This small part keeps a drone's drop hook shut. It is screwed to a servo's round horn, 20 mm across, with two M3 threads 7 mm either side of the axis.

The hook pivots 56.6 mm from the servo's axis. Its tail is 6 mm thick, and the tip swings at a radius of 51.6 mm round that pivot. With the load on, the tail presses with about 134 N. It must stay blocked with the servo unpowered, and be free to pass once the servo has turned 75°. The servo is rated for 1.7 N m. A beam lies 15 mm above the axis. Rain gets in. One per aircraft, 200 a year.

To hold without power, the tail's push must not turn the servo. A rim that is round about the servo's axis does that, because any force square to it passes through the axis.

The rim's radius is 11 mm. It reaches to 45.6 mm from the hook's pivot, so it overlaps the tail's tip by 6 mm, and it stays under the beam. A flat is cut 4.5 mm from the axis. Turned towards the pivot, it leaves 52.1 mm, and the tip at 51.6 passes with about 0.5 mm to spare.

Turning under load only has to overcome friction: at 0.7 that is 0.7 x 134 x 0.011 = 1.0 N m, within the servo's 1.7. The pawl is 8 mm thick, wider than the 6 mm tail, so the tail bears on its full width. It is milled from 420 stainless for a hard-wearing, rust-resistant rim. Two 3.4 mm holes take the horn's screws.

CAD program (OpenSCAD, mm):

```openscad
// Release pawl. Its round rim blocks the hook's tail, so the load passes through the servo's axis; its flat lets the tail by.

$fn = 96;

CLEAR_M3 = 3.4;
HORN_SCREW = 7;
PAWL_T = 8;
PAWL_R = 11;
PAWL_FLAT = 4.5;
eps = 0.01;

module horn_holes(depth) {
    for (s = [-1, 1])
        translate([s * HORN_SCREW, 0, -eps])
            cylinder(d = CLEAR_M3, h = depth + 2 * eps);
}

difference() {
    linear_extrude(PAWL_T)
        intersection() {
            circle(PAWL_R);
            translate([-PAWL_R - 1, -PAWL_FLAT])
                square([2 * PAWL_R + 2, PAWL_R + PAWL_FLAT + 1]);
        }
    horn_holes(PAWL_T);
}
```
